This piece is both frame and guideway of a linear stage. A slider runs along it on two rows of 4 mm balls.

Positions are from the base and centreline:
- Length 440 mm.
- Ball centres at ±23.5 mm, 17 mm high. A ball pick-up nose, 0.9 mm wide, reaches out to ±25.9 mm there.
- Slider body 46 mm wide; underside 8.8 mm high at the middle, 13.3 mm at its edges. It spreads outward above 30 mm.
- Frame: M5 cap screws from above, two rows 30 mm apart, four at 100 mm pitch.
- Each end: M5 screws at ±23 mm, 6.5 mm high; 3 mm dowels at ±15 mm, 4.5 mm high.
- Switch rail: M3 on both sides, 5 mm high, at 30, 101, 256 and 410 mm from one end.
- Load: 860 N a ball, at 45° downward; the end balls also lift with about 240 N each, 4.2 mm apart.
- Humid, dusty air.
- 20,000 a year.

The balls need hard races and the rest only has to be stiff, so I take 100Cr6 as a drawn channel, mill it, induction harden along the races and grind them. A black chrome finish guards it against humid air.

The walls stand 48 mm apart, 1 mm clear of the slider on each side, and are 4.5 mm thick. Each race has a relief groove 1.5 mm wide, which lets the pick-up nose pass with 0.2 mm at its tip. Only 2.4 mm of wall remains behind it. The lifting end balls bend that section at 240 × 3.8 / (4.2 × 2.4² / 6) = 226 MPa, so the groove's bottom is half round to keep the notch mild.

The bolts seat 3 mm above the base, so their 5 mm heads end just under the 8.2 mm floor. The floor rises into each wall in an 8 mm cove, which leaves steel over the end screws and passes the slider's lower edges with 0.4 mm. Underneath, two feet 14 mm wide are all that needs grinding flat.

CAD program (build123d, mm):

```python
"""Rail."""

import math
from build123d import *

EDGE = 0.4  # chamfer on handled edges
PITCH = {2.5: 0.45, 3: 0.5, 4: 0.7, 5: 0.8, 6: 1}  # ISO metric coarse
CLEARANCE = {2.5: 2.9, 3: 3.4, 5: 5.5}  # ISO 273 medium
TAP_RUN = 3  # pitches drilled beyond a blind thread
TAP_MOUTH = 0.3  # chamfer on tapped and drilled holes
DRILL_POINT = 118
CONFORMITY = 0.54  # flank radius over ball diameter
FLANK_END = 60  # degrees from the bottom of a race; here its flank runs off along the tangent, which relieves the edge
RELIEF_W, RELIEF_DEPTH = 1.5, 2.6  # groove at the bottom of a guide race, its depth from the ball's centre: the grinding wheel runs out in it, and the ball pick-up nose dips into it
RACE_ENTRY = (0.3, 1)
RACE_PLAY = 0.005  # the balls are drawn at their nominal size; graded oversize balls take this up and give a light preload
GUIDE_BALL = 4
RACE_X, RACE_Z, RACE_R = 23.5, 17, GUIDE_BALL / 2 + RACE_PLAY
RAIL_W, RAIL_H = 58, 21.5
RAIL_L = 440
WALL_IN, WALL_OUT, WALL_BEVEL = 24, 28.5, 0.7
DATUM_H = 8  # the reference band low on each side
FOOT_IN, FOOT_OUT, FOOT_H = 8, 22, 1  # a ground foot under each row of bolts
FLOOR_Z, COVE_R = 8.2, 8  # the floor rises into each wall in a cove, over the end screws
BOLT_X, BOLT_PITCH, BOLT_ROWS, BOLT_BORE, BOLT_SEAT = 15, 100, 4, 9.5, 3  # for ISO 4762 M5
SENSOR_HOLES, SENSOR_Z = (30, 101, 256, 410), 5
END_SCREW_X = 23
END_SCREW_Z = 6.5
END_THREAD = 9
PIN_SEAT = 6
PIN_X = 15
PIN_Z = 4.5
PIN_TIGHT = 2.98
REAM_RUN = 0.6
OPTION_THREAD = 5  # depth of the switch rail's holes
SIDES = (1, -1)


def across(y):
    """The plane across the stage at y: x to the right, heights upward, its normal toward -y."""
    return Plane.XZ.offset(-y)


def both_sides(half):
    return [*half, *[(-x, z) for x, z in reversed(half)]]


def corners(sketch, points):
    return [v for v in sketch.vertices() if any(math.dist((abs(v.X), v.Y), p) < 0.01 for p in points)]


def turned(profile):
    """A solid of revolution about Z through the points (radius, z)."""
    with BuildPart() as solid:
        with BuildSketch(Plane.XZ):
            Polygon(*profile, align=None)
        revolve(axis=Axis.Z)
    return solid.part


def point_length(d):
    return d / 2 / math.tan(math.radians(DRILL_POINT / 2))


def tapped(d, depth):
    """A chamfered blind thread down from z = 0, with the drilled end below it."""
    core, end = d - PITCH[d], depth + TAP_RUN * PITCH[d]
    return turned([(0, 0), (d / 2 + TAP_MOUTH, 0), (d / 2, -TAP_MOUTH), (d / 2, -depth), (core / 2, -depth), (core / 2, -end), (0, -end - point_length(core))])


def reamed(d, depth):
    """A chamfered blind seat down from z = 0, which ends in the drill's point."""
    end = depth + REAM_RUN
    return turned([(0, 0), (d / 2 + TAP_MOUTH, 0), (d / 2, -TAP_MOUTH), (d / 2, -end), (0, -end - point_length(d))])


def holes(hole, outward, points):
    """Copies of a hole at points of a face that looks along outward."""
    return [Plane(origin=p, z_dir=outward).location * hole for p in points]


def arch(ball):
    """A gothic race about the ball's centre: the radius of a flank, the offset of its centre, and the depth of the apex."""
    flank = CONFORMITY * ball
    offset = (flank - ball / 2 - RACE_PLAY) / math.sqrt(2)
    return flank, offset, math.sqrt(flank**2 - offset**2) - offset


def race_section(ball, stretch=1.0):
    """The four flanks that two opposed races close round a ball."""
    flank, offset, apex = arch(ball)
    contact, edge = [Vector(flank, 0).rotate(Axis.Z, angle) - (offset, offset) for angle in (45, FLANK_END)]
    mouth = edge.Y + edge.X / math.tan(math.radians(FLANK_END))
    with BuildSketch() as section:
        with BuildLine():
            for u, v in ((1, stretch), (-1, stretch), (-1, -stretch), (1, -stretch)):
                ThreePointArc((u * apex, 0), (u * contact.X, v * contact.Y), (u * edge.X, v * edge.Y))
                Line((u * edge.X, v * edge.Y), (0, v * mouth))
        make_face()
    return section.sketch


def race_entry(wider, length):
    """A cone that opens the end of a guide race, down from z = 0."""
    return turned([(0, 0), (RACE_R + wider, 0), (RACE_R - wider / 2, -1.5 * length), (0, -1.5 * length)])


def rail_section():
    """The relief grooves are half round, since the hardened wall is thinnest behind them."""
    race = race_section(GUIDE_BALL)
    side = RAIL_W / 2
    with BuildSketch() as section:
        Polygon(*both_sides([
            (FOOT_IN, FOOT_H), (FOOT_IN, 0), (FOOT_OUT, 0), (FOOT_OUT, FOOT_H), (side - EDGE, FOOT_H), (side, FOOT_H + EDGE),
            (side, DATUM_H), (WALL_OUT, DATUM_H), (WALL_OUT, RAIL_H - EDGE), (WALL_OUT - EDGE, RAIL_H),
            (WALL_IN + WALL_BEVEL, RAIL_H), (WALL_IN, RAIL_H - WALL_BEVEL), (WALL_IN, FLOOR_Z)]), align=None)
        fillet(corners(section, [(WALL_IN, FLOOR_Z)]), COVE_R)
        fillet(corners(section, [(WALL_OUT, DATUM_H), (FOOT_IN, FOOT_H), (FOOT_OUT, FOOT_H)]), EDGE)
        with Locations(*[(s * RACE_X, RACE_Z) for s in SIDES]):
            add(race, mode=Mode.SUBTRACT)
            SlotOverall(2 * RELIEF_DEPTH, RELIEF_W, mode=Mode.SUBTRACT)
    return section.sketch


section = rail_section()
with BuildPart() as rail:
    with BuildSketch(across(RAIL_L)):
        add(section)
    extrude(amount=RAIL_L)
    with Locations((0, RAIL_L / 2, RAIL_H)), GridLocations(2 * BOLT_X, BOLT_PITCH, 2, BOLT_ROWS):
        CounterBoreHole(CLEARANCE[5] / 2, BOLT_BORE / 2, RAIL_H - BOLT_SEAT)
    for s in SIDES:
        add(holes(tapped(3, OPTION_THREAD), (s, 0, 0), [(s * RAIL_W / 2, y, SENSOR_Z) for y in SENSOR_HOLES]), mode=Mode.SUBTRACT)
    for y, out in ((0, -1), (RAIL_L, 1)):
        add(holes(tapped(5, END_THREAD), (0, out, 0), [(s * END_SCREW_X, y, END_SCREW_Z) for s in SIDES]), mode=Mode.SUBTRACT)
        add(holes(reamed(PIN_TIGHT, PIN_SEAT), (0, out, 0), [(s * PIN_X, y, PIN_Z) for s in SIDES]), mode=Mode.SUBTRACT)
        add(holes(race_entry(*RACE_ENTRY), (0, out, 0), [(s * RACE_X, y, RACE_Z) for s in SIDES]), mode=Mode.SUBTRACT)

result = rail.part
```
